This small gear spins freely on a fixed 2 mm m6 pin in a servo, at 3,000 rpm and up to 0.10 N·m. It is driven by a steel wheel 1 mm thick, to be fixed on it at 0.15 to 1.15 mm above the thrust pad that it stands on; the wheel's hole can be cut to suit. It drives a wheel of 48 teeth (module 0.3, 20°, shift −0.6) at 9.15 mm centres, whose teeth lie between 1.4 and 2.7 mm, with 0.08 mm of backlash shared equally. Another gear on the same pin, turning more slowly, rests on top of it from 2.95 mm up. Beside that, a large gear's teeth begin at 3.05 mm and come within 2.2 mm of the pin's axis: they mustn't touch. Grease is the only lubrication, and 15,000 are needed yearly.

The centres call for 13 teeth, shifted by +0.6 module against undercut. They measure 4.71 mm over the tips, so they reach under the large gear. The teeth therefore stop at 2.75 mm above the pad, 0.3 mm below it. A plain collar, 3.4 mm across and 0.15 mm high, goes on upward to carry the next gear, and stays clear of the large one.

The driving wheel sits on a stub made from the same teeth, ground down to the pitch circle at 3.9 mm. One hobbing cut thus makes both gear and drive, and the ground tips centre the wheel. The stub is 1.1 mm long, 0.1 mm more than the wheel, so its end runs on the pad and the wheel doesn't. End play is 0.05 mm at each end. The part is stainless 420, turned, reamed to 2.02 mm for a running fit, hobbed, and hardened for wear.

CAD program (CadQuery, mm):

```python
"""Pinion 1. z = 0 is the stub's end, 0.05 mm above the thrust pad; the teeth are up."""

import math
import cadquery as cq

module, count, shift, topped, backlash = 0.3, 13, 0.6, 0.25, 0.08
PRESSURE_ANGLE = 20
LEAD_IN = 0.2
PIN_D = 2
PIN_PLAY = 0.02
THRUST = 0.1
WHEEL_W = 1
PINION_W = 1.75
THRUST_COLLAR = (3.4, 0.15)  # diameter and height: it carries the next gear on the pin, and the teeth end clear below the large gear's
STUB_L = WHEEL_W + THRUST


def polar(r, angle):
    return r * math.cos(angle), r * math.sin(angle)


def involute(angle):
    return math.tan(angle) - angle


def flank():
    """(radius, half the tooth's angle) from root to tip of an involute tooth."""
    alpha, pitch = math.radians(PRESSURE_ANGLE), module * count / 2
    base = pitch * math.cos(alpha)
    root = module * (count / 2 - 1.25 + shift)
    tip = module * (count / 2 + 1 + shift - topped)
    half = (module * (math.pi / 2 + 2 * shift * math.tan(alpha)) - backlash / 2) / (2 * pitch) + involute(alpha)
    radii = [root, base, (base + tip) / 2, tip]
    return [(r, half - involute(math.acos(min(base / r, 1)))) for r in radii]


def toothed():
    """The gear's outline, with a tooth on +x."""
    side = flank()
    outline = cq.Workplane("XY")
    for k in range(count):
        middle = 2 * math.pi * k / count
        rise, fall = ([polar(r, middle + way * a) for r, a in side] for way in (-1, 1))
        outline = outline.lineTo(*rise[0]) if k else outline.moveTo(*rise[0])
        outline = (
            outline.lineTo(*rise[1])
            .threePointArc(rise[2], rise[3])
            .threePointArc(polar(side[-1][0], middle), fall[3])
            .threePointArc(fall[2], fall[1])
            .lineTo(*fall[0])
        )
    return outline.close()


length, stub = PINION_W + STUB_L, module * count / 2
outside = module * (count / 2 + 1 + shift - topped) + 1

around_stub = (
    cq.Workplane("XZ")
    .polyline([(stub - LEAD_IN / 2, 0), (outside, 0), (outside, STUB_L), (stub, STUB_L), (stub, LEAD_IN)])
    .close()
    .revolve(360, (0, 0, 0), (0, 1, 0))
)
around_collar = (
    cq.Workplane("XY", origin=(0, 0, length))
    .circle(outside)
    .circle(THRUST_COLLAR[0] / 2)
    .extrude(-THRUST_COLLAR[1])
)
bore = cq.Workplane("XY").circle((PIN_D + PIN_PLAY) / 2).extrude(length)

result = toothed().extrude(length).cut(around_stub).cut(around_collar).cut(bore)
```
